The housing of a welding positioner is a welded box that slides on four posts. This part closes its back, holds the two rear sleeves and carries the electrical cabinet. Positions are from the midplane and the housing's underside.

- Side plates: outer faces at ±590 mm, 684 mm high at the back, butting against this part.
- Sleeves: 120 mm square, centred at ±460 mm, from 25 to 235 mm high, welded to the inner face. Each pulls down on this part with as much as 114 kN.
- A 40 mm pin enters each sleeve from behind at 175 mm; the sleeves alone must carry it.
- Pin keepers: a ring round each pin, 60 mm outside, 44 mm inside and 40 mm long, welded to the outer face.
- Cabinet: four M8 screws at ±250 mm, at 150 and 510 mm.
- Three cable glands, 54 mm over their corners, at 40, 120 and 200 mm to the right, 565 mm high.
- Two 30 mm weld sockets 365 mm to the right, at 470 and 540 mm.
- One M6 earth screw.

20 a year.

This wall is structure first and panel second. A sleeve pulls with 114 kN along two edges 210 mm long. In 15 mm plate that is 114,000/(2 × 210 × 15) = 18 MPa, and the thickness also leaves ample thread for the M8 screws, which reach 9 mm into it. It is S355, laser-cut in one piece. The core holes of the five threads, 6.8 and 5 mm, are too small for the laser in 15 mm plate, so they are drilled and then tapped.

At 1,224 mm wide, the plate stands 22 mm past each side plate, which leaves a land for an outside fillet weld. It is 683 mm high, just under the side plates' sloping top.

The openings follow what passes through them:

- 44 mm for the height pins, 2 mm clear all round, so that the wall never takes the pin's load.
- 60 mm for the glands, whose heads pass with 3 mm to spare.
- 30.5 mm for the weld sockets.
- Threads for the cabinet and, at 200 mm right and 640 mm up, for the earth screw.

The part in CadQuery (millimetres):

```python
"""Rear wall, seen from the housing's front, with its outer face on z = 0.

Heights (y) are from the shop floor; the housing's underside is at y = 420.
"""

import math
import cadquery as cq

AXIS_Z = 1150
HEIGHTS = (-70, 0, 120, 240, 370)  # the housing's height settings; it is drawn at 0
FOOT_H = 80
BEAM_H = 270
BEAM_TOP = FOOT_H + BEAM_H
POST_X = 460
PIN_Z = 595
KEEPER_BORE = 44
HOUSING_Z = BEAM_TOP - HEIGHTS[0]
BOTTOM_V = HOUSING_Z - AXIS_Z
REAR_Y, REAR_T, REAR_X = 1195, 15, 612
BOSS_D = 180
TOP_ANGLE = 6.5
SOCKETS, SOCKET_D = [(365, 890), (365, 960)], 30
CABINET_Z = 780
CABINET_BOLTS = [(u, v) for u in (-250, 250) for v in (-210, 150)]
ENTRIES = [(-200, 205), (-120, 205), (-40, 205)]
ENTRY_D = 60
HOUSING_EARTH = (200, 1060)


def sin(angle):
    return math.sin(math.radians(angle))


def cos(angle):
    return math.cos(math.radians(angle))


def top_height(y):
    return (BOSS_D / 2 - y * sin(TOP_ANGLE)) / cos(TOP_ANGLE)


REAR_TAPS = [(-u, CABINET_Z + v) for u, v in CABINET_BOLTS]

wall = (
    cq.Workplane("XY", origin=(0, HOUSING_Z, 0))
    .box(2 * REAR_X, top_height(REAR_Y + REAR_T) - BOTTOM_V, REAR_T, centered=(True, False, False))
    .faces(">Z")
    .workplane(origin=(0, 0, 0))
    .pushPoints([(-POST_X, PIN_Z), (POST_X, PIN_Z)])
    .hole(KEEPER_BORE)
    .pushPoints([(-u, CABINET_Z + v) for u, v in ENTRIES])
    .hole(ENTRY_D)
    .pushPoints(SOCKETS)
    .hole(SOCKET_D + 0.5)
    .pushPoints(REAR_TAPS)
    .hole(8)
    .pushPoints([HOUSING_EARTH])
    .hole(6)
)

result = wall
```
